When a pool cleaner is lifted out, the water inside must run off through groups of slots in its underside. In the water, the pump's suction inside, up to 5 kPa, must not draw through them. A one-way closure is needed for each group, four per machine, 200,000 a year.

Datum: centre of the group, on the outer face of a 3.4 mm wall.

- Four slots, 9 x 3.2, centred at (±11.5, ±2.5).
- Two fixing holes, 3.2 across, at (±3.6, 0), widened on the outside.
- Free room: 45 x 18 on the face, and 9 below it.
- A few centimetres of water must open it.
- Chlorinated water and sand; no tools for fitting.

Suction should close it and the water's own weight open it, so a soft sheet under the slots is enough. Silicone stays supple in chlorinated water, and is pressed in a mould with its studs.

The sheet is 38 x 14 and 1.2 thick, and covers the slots by about 3 mm all round. Two grooves at x ±6.4 leave 0.6 mm of rubber. Half the thickness bends with an eighth of the moment, so each wing folds there, beside its slots, while the rest stays flat against suction. Opened by 30°, a wing reaches about 7 mm down, inside the 9 available.

Two studs with 4.6 mm barbs hold the middle. Their tails are 10 long: they come through the wall before the barb enters, and are pulled by hand.

CAD program (build123d, mm):

```python
"""Drain flap. Hangs under its slots: suction shuts both wings, and the water's weight opens them about the grooves."""

from build123d import *

STUD_D, BARB_D, STUD_TAIL = 3.2, 4.6, 10  # pull-through studs: across the stem, across the barb, length of the tail
WALL = 3.4  # that the studs grip
DRAIN, DRAIN_STUD, DRAIN_FOLD = (38, 14), 3.6, 6.4


def turned(*profile):
    """A body of revolution about z from corners (radius, z)."""
    with BuildPart() as body:
        with BuildSketch(Plane.XZ):
            Polygon(*profile, align=None)
        revolve(axis=Axis.Z)
    return body.part


def across(width, *profile):
    """A side profile of corners (x, z), drawn out evenly along y."""
    with BuildPart() as body:
        with BuildSketch(Plane.XZ):
            Polygon(*profile, align=None)
        extrude(amount=width / 2, both=True)
    return body.part


def stud(grip, tail=STUD_TAIL):
    """A stud that stands on z = 0 and grips a wall. Its tail shows on the far side before the barb enters."""
    barb = [(0, -0.5), (STUD_D / 2, -0.5), (STUD_D / 2, grip), (BARB_D / 2, grip), (BARB_D / 2, grip + 0.5), (1.1, grip + 2.6)]
    return turned(*barb, *([(0.9, grip + 2.6 + tail)] if tail else []), (0, grip + 2.6 + tail))


with BuildPart() as flap:
    with BuildSketch():
        RectangleRounded(*DRAIN, 4)
    extrude(amount=-1.2)
    with GridLocations(2 * DRAIN_FOLD, 1, 2, 1):
        add(across(20, (-1.3, -1.3), (1.3, -1.3), (0.6, -0.6), (-0.6, -0.6)), mode=Mode.SUBTRACT)
    with GridLocations(2 * DRAIN_STUD, 1, 2, 1):
        add(stud(WALL))

result = flap.part
```
